- Five round leads, each 3 mm across, leave a resin-filled cup together. This part guards them where they cross a sheet-metal edge.
- Datum: the cup's rim, on the axis of the lead bundle.
- Guarded length: at least 70 mm outside the rim.
- Inside the cup, a rib 0.85 mm wide gives a stop at depth 10 mm. It spans 4.5 to 5.6 mm from the axis.
- A flat wall stands 5.6 mm from the axis, so nothing may reach past that.
- The resin surface lies at depth 1.7 mm. Resin must grip the part and also rise between the leads.
- It has to slide over the leads from their free ends, which are no wider than the leads, and bend with them.
- Outdoors, -20 to 50 °C; 50,000 a year.

A length of soft extruded PVC tube does this job without any tool of its own. It is cut square from stock with a 9 mm bore and a 0.7 mm wall.

Five 3 mm leads in a ring need a bore of at least 8.1 mm. At 9 mm the tube slides along them easily, and 28 mm² of the bore stays open for resin.

The outside is 10.4 mm, or 5.2 mm from the axis, which clears the flat wall by 0.4 mm. The tube's end meets the stop rib over its full wall thickness.

The length is 93 mm: 83 mm outside to cover the metal edge with some to spare, and 10 mm inside the rim. About 8 mm of that is held in the resin, so no clip or tie is needed.

CAD program (FreeCAD, mm):

```python
"""Sleeve. z = 0 is its outer end, 83 mm outside the cup's rim; z points into the cup."""

import FreeCAD as App
import Part
from FreeCAD import Vector

SLEEVE_BORE = 9
SLEEVE_D = 10.4
SLEEVE_OUT = 83
SLEEVE_IN = 10  # up to the stop rib inside the cup

length = SLEEVE_OUT + SLEEVE_IN
sleeve = Part.makeCylinder(SLEEVE_D / 2, length)
bore = Part.makeCylinder(SLEEVE_BORE / 2, length + 2, Vector(0, 0, -1))

result = sleeve.cut(bore)
Part.show(result)
```
